- Purpose: carry the pull of a prosthetic finger's upper drive from its pivoted link plates to an adjustable rail.
- Datum: the upper base pivot; distances run forward.
- Two link plates lie either side of it, each with 1.3 mm rivet holes at 6.4 and 10. Between them at the pivot sits a 1.3 mm tongue, which must turn with about 0.1 mm of play on each side.
- The rail starts at 17. Its rebate has a roof 1.3 above the axis, an end wall at 26 and 1.1 mm corners.
- The rail has clearance holes for M1.4 screws at 19.3, 21.8 and 24.3. It must also work set 2.5 mm further forward.
- Pull: 37 N. A rod takes it straight on from the rail and turns 13 mm to one side at the finger's middle joint, at least 47.6 mm from the datum, which adds sideways bending.
- Sweat; 300 a year.

One flat bar does two jobs: it carries the pull and it spaces the link plates. At 1.5 mm thick it leaves the 1.3 mm tongue its 0.1 mm on each side, with no washers.

It is 2.6 mm high, so its top edge lies against the rebate's roof, and 20.5 mm long with full round ends. The front end stops 0.4 mm short of the end wall, and its 1.3 mm radius clears the 1.1 mm corners.

There are two rivet holes and three M1.4 threads at 2.5 mm pitch. With the rail one step forward, two screws still find threads.

At a thread, 1.2 × 1.5 = 1.8 mm² is left, so the pull alone gives 21 MPa. Sideways bending dominates. With the rail one step forward, the first thread stands empty at the rail's mouth. If the pivots take no sideways bending, the line of pull slants from the pivot to the middle joint and passes 13 × 19.3 / 50.1 = 5.0 mm from that thread. 37 × 5.0 = 185 N·mm on 1.2 × 1.5² / 6 = 0.45 mm³ gives 411 MPa, so I estimate 430 MPa in all, to be tested. 301 at 1100 MPa yield leaves room for that. A laser blank with all holes made in one jig keeps rivets and threads in line.

The part in CadQuery (millimetres):

```python
"""Long drive end, drawn lying flat: x runs forward from the upper base pivot, y is up in the finger and z is across it."""

import cadquery as cq

THREAD = 1.4
RIVET_HOLE = 1.3
PRONG_PITCH = 5
LENGTH_STEP = PRONG_PITCH / 2  # by which the rail is set
RAIL_FAR, RAIL_NEAR = 17, 7.4
DRIVE_T, DRIVE_H = 1.5, 2.6
LINK_RIVETS = {RAIL_FAR: (6.4, 10), RAIL_NEAR: (3.7, 6)}
RAIL_HOLES = [2.3 + k * LENGTH_STEP for k in range(3)]  # from the rail's rear; the rail can be set one step further forward
rail = RAIL_FAR

first, last = LINK_RIVETS[rail][0], rail + RAIL_HOLES[-1]
drive = (
    cq.Workplane("XY")
    .center((first + last) / 2, 0)
    .slot2D(last - first + DRIVE_H, DRIVE_H)
    .extrude(DRIVE_T / 2, both=True)
    .faces(">Z")
    .workplane(origin=(0, 0, 0))
    .pushPoints([(x, 0) for x in LINK_RIVETS[rail]])
    .hole(RIVET_HOLE)
    .pushPoints([(rail + x, 0) for x in RAIL_HOLES])
    .hole(THREAD)
)

result = drive
```
